This is the face of a backlit boost gauge. Positions are from the needle's axis, x right and y up; angles run clockwise from the top.

It shows -100 to +200 kPa from -125° to +86°, with a mark every 10 kPa, white by day and lit from behind at night. The needle's tip runs at 21.9 mm radius.

It lies on a flat carrier, 52.6 mm across, and is held by two 1.4 mm screws at (±23.3, 0) with 2.7 mm heads. A ring of 51 mm bore covers its edge, 0.1 mm above the face. It must pass:

- light for the needle, 8 mm across, on the axis;
- a 3 mm lamp at (21, -6.5);
- the view of three digits, 19 × 7.2 mm, centred at (0, -16.9), through a film of 24.5 × 12 mm that the dial holds down.

Cabin use, -20 to 70 °C. We need 20,000 a year. Our die cuts no hole under 3 mm.

Opal polycarbonate sheet, 0.5 mm thick, is its own diffuser. It is die-cut to 52.6 mm and screen printed black. A router then drills the two 1.5 mm screw holes, too small for the die, and engraves the scale in the same setting.

The marks are V grooves through the print, as wide as twice their depth. The arc is 0.4 mm wide at 23.5 mm radius. Short ticks are 0.3 mm wide and every fifth one is 0.55 mm. The deepest groove leaves 0.22 mm of sheet, so the dial's middle stays held all round, where a slotted arc would cut it loose over 211°.

The window is 21.5 × 10 mm, which leaves over 1 mm beside the digits and overlaps the film by about 1 mm or more all round. The lamp's hole is 3.3 mm. The left screw's head covers the outer half of the -50 kPa tick, the price of putting the screws at the edge.

With marks alone the needle can't be read in kPa. So -100, -50, 0, 50, 100, 150 and 200 are engraved inside the long ticks, 2.5 mm high and centred at 16 mm radius, and "kPa" at (0, 9), all in straight 0.3 mm grooves. They stay 1 mm clear of the ticks and 0.4 mm clear of the film, which would dim them. The black on the back is left out behind them, as behind the scale, so that they light up too.

The part in CadQuery (millimetres):

```python
"""Dial. Opal sheet, printed black on its face and, outside the scale, figures and unit, on its back. Two screws hold it on the carrier."""

import cadquery as cq

DIAL_T = 0.5
STACK_D = 52.6  # the dial, and the carrier under it
SCALE_START, SCALE_SWEEP, SCALE_STEPS, LONG_EVERY = -125, 211, 30, 5
ARC_R, ARC_W = 23.5, 0.4
SHORT_TICK, LONG_TICK = (2, 0.3), (3.2, 0.55)  # length, width
WINDOW, WINDOW_R, WINDOW_AT = (21.5, 10), 1.5, (0, -16.9)
DIAL_SCREW_R = 23.3
DIAL_SCREWS = [(-DIAL_SCREW_R, 0), (DIAL_SCREW_R, 0)]
LAMP_AT = (21, -6.5)
LAMP_HOLE_D = 3.3
LIGHT_HOLE_D, DIAL_HOLE_D = 8, 1.5  # the first lets light up to the needle's hub
SCALE_MIN, TICK_STEP = -100, 10  # kPa
FIGURE_R, UNIT_AT = 16, (0, 9)
STROKE_W, LETTER_PITCH = 0.3, 2
STROKES = {  # middles of the grooves, about each character's centre; 2.5 high and 1.5 wide over the grooves
    "-": [[(-0.6, 0), (0.6, 0)]],
    "0": [[(-0.6, -1.1), (0.6, -1.1), (0.6, 1.1), (-0.6, 1.1), (-0.6, -1.1)]],
    "1": [[(0, -1.1), (0, 1.1)]],
    "2": [[(-0.6, 1.1), (0.6, 1.1), (0.6, 0), (-0.6, 0), (-0.6, -1.1), (0.6, -1.1)]],
    "5": [[(0.6, 1.1), (-0.6, 1.1), (-0.6, 0), (0.6, 0), (0.6, -1.1), (-0.6, -1.1)]],
    "k": [[(-0.6, -1.1), (-0.6, 1.1)], [(0.5, 0.4), (-0.5, -0.3), (0.5, -1)]],
    "P": [[(-0.6, -1.1), (-0.6, 1.1), (0.6, 1.1), (0.6, 0), (-0.6, 0)]],
    "a": [[(-0.6, 0.5), (0.6, 0.5), (0.6, -1.1), (-0.6, -1.1), (-0.6, -0.3), (0.6, -0.3)]],
}


def tick(length, width):
    """The groove of a tick at the top of the dial."""
    return (
        cq.Workplane("XZ", origin=(0, ARC_R + ARC_W / 2, 0))
        .polyline([(-width / 2, 0), (0, -width / 2), (width / 2, 0)])
        .close()
        .extrude(length + ARC_W / 2)
    )


def engrave(part, text, at):
    """Cut a figure or unit, centred at a point, in V grooves that run on by half their width to fill the corners."""
    half = STROKE_W / 2
    for i, character in enumerate(text):
        middle = cq.Vector(at) + cq.Vector((i - (len(text) - 1) / 2) * LETTER_PITCH, 0, 0)
        for line in STROKES[character]:
            for a, b in zip(line, line[1:]):
                run = cq.Vector(b) - cq.Vector(a)
                along = run.normalized()
                start = middle + cq.Vector(a) - along * half
                groove = (
                    cq.Workplane(cq.Plane(start, cq.Vector(0, 0, 1).cross(along), along))
                    .polyline([(-half, 0), (0, -half), (half, 0)])
                    .close()
                    .extrude(run.Length + STROKE_W)
                )
                part = part.cut(groove)
    return part


window = (
    cq.Workplane("XY")
    .center(*WINDOW_AT)
    .box(*WINDOW, 4 * DIAL_T)
    .edges("|Z")
    .fillet(WINDOW_R)
)
dial = (
    cq.Workplane("XY")
    .circle(STACK_D / 2)
    .circle(LIGHT_HOLE_D / 2)
    .pushPoints(DIAL_SCREWS)
    .circle(DIAL_HOLE_D / 2)
    .moveTo(*LAMP_AT)
    .circle(LAMP_HOLE_D / 2)
    .extrude(-DIAL_T)
    .cut(window)
)

# V grooves bare the opal as white, backlit marks
arc = (
    cq.Workplane("XZ")
    .polyline([(ARC_R - ARC_W / 2, 0), (ARC_R, -ARC_W / 2), (ARC_R + ARC_W / 2, 0)])
    .close()
    .revolve(SCALE_SWEEP, (0, 0, 0), (0, -1, 0))
    .rotate((0, 0, 0), (0, 0, 1), 90 - SCALE_START)
)
dial = dial.cut(arc)
for i in range(SCALE_STEPS + 1):
    groove = tick(*(SHORT_TICK if i % LONG_EVERY else LONG_TICK))
    angle = -SCALE_START - i * SCALE_SWEEP / SCALE_STEPS
    dial = dial.cut(groove.rotate((0, 0, 0), (0, 0, 1), angle))
    if i % LONG_EVERY == 0:  # upright figure inside each long tick
        at = cq.Plane.XY().rotated((0, 0, angle)).toWorldCoords((0, FIGURE_R))
        dial = engrave(dial, str(SCALE_MIN + i * TICK_STEP), at)
dial = engrave(dial, "kPa", UNIT_AT)

result = dial
```
